Twelve slots in a 40 mm long steel stator core must be insulated from their copper coils: 120,000 pieces a year.

Take the slot's centre line as x, measured from the motor axis. The slot is 12.0 mm wide at x = 43.7 and 17.9 mm at x = 54.7, with straight sides and 0.75 mm corners. Its mouth, towards the axis, is 3 mm wide. Wire of 0.9 mm is wound in through it. A separate strip closes the mouth afterwards.

At both ends of the core a plastic insulator stands on each tooth, its 10.8 mm wide foot standing 2.5 mm high between neighbouring liners on an 11 mm tooth. Coils keep at least 4 mm clear of each other in mid-slot, so space is not the limit; heat flow is.

The supply is 220 V AC through a switching drive, and the copper runs at 130 to 140 °C. Varnish follows.

The liner must be thin, for heat, yet survive 140 °C and winding. I use a class F polyester laminate, 0.25 mm thick, die-cut flat and folded hot to the slot's shape.

It covers the bottom and both sides, then turns in under the tooth shoes as two cuffs. They stop 3.2 mm apart, 0.1 mm short of each edge of the 3 mm mouth. The wire can still enter, and the closing strip has something to lap.

The liner is 45 mm long and stands 2.5 mm out of the core at each end. That gives the surface path from wire to steel its length, and matches the height of the insulators' feet, which fit between the liners' ends.

The part in CadQuery (millimetres):

```python
"""Slot liner."""

from math import cos, radians, sin
import cadquery as cq

SHEET_T = 0.5
SHEETS = 80
STACK_L = SHEET_T * SHEETS
SLOTS = 12
TOOTH_W = 11
SHOE_BACK = 43.7
SLOT_BOTTOM = 54.7
SLOT_R = 0.75
LINER_T, LINER_OPEN, LINER_OVER = 0.25, 3.2, 2.5  # the liners stand out at both ends, as creepage from wire to iron
LINER_L = STACK_L + 2 * LINER_OVER


def polar(radius, angle):
    return radius * cos(radians(angle)), radius * sin(radians(angle))


def slot_corners(inset=0.0):
    """The corners of half a slot that lies on the +x axis, that far inside it: at its bottom and under the shoe."""
    c, s = polar(1, 180 / SLOTS)
    return [(x, (x * s - TOOTH_W / 2 - inset) / c) for x in (SLOT_BOTTOM - inset, SHOE_BACK + inset)]


def both_halves(upper):
    return upper + [(x, -y) for x, y in reversed(upper)]


def slot_prism(inset):
    """The slot's filled shape, that far inside it, as long as the liner."""
    return (
        cq.Workplane("XY", origin=(0, 0, -LINER_OVER))
        .polyline(both_halves(slot_corners(inset)))
        .close()
        .extrude(LINER_L)
        .edges("|Z")
        .fillet(SLOT_R - inset)
    )


# the gap between the ends of the cuffs
opening = (
    cq.Workplane("XY", origin=(SHOE_BACK, 0, -LINER_OVER))
    .rect(4 * LINER_T, LINER_OPEN)
    .extrude(LINER_L)
)

liner = slot_prism(0).cut(slot_prism(LINER_T)).cut(opening)

result = liner
```
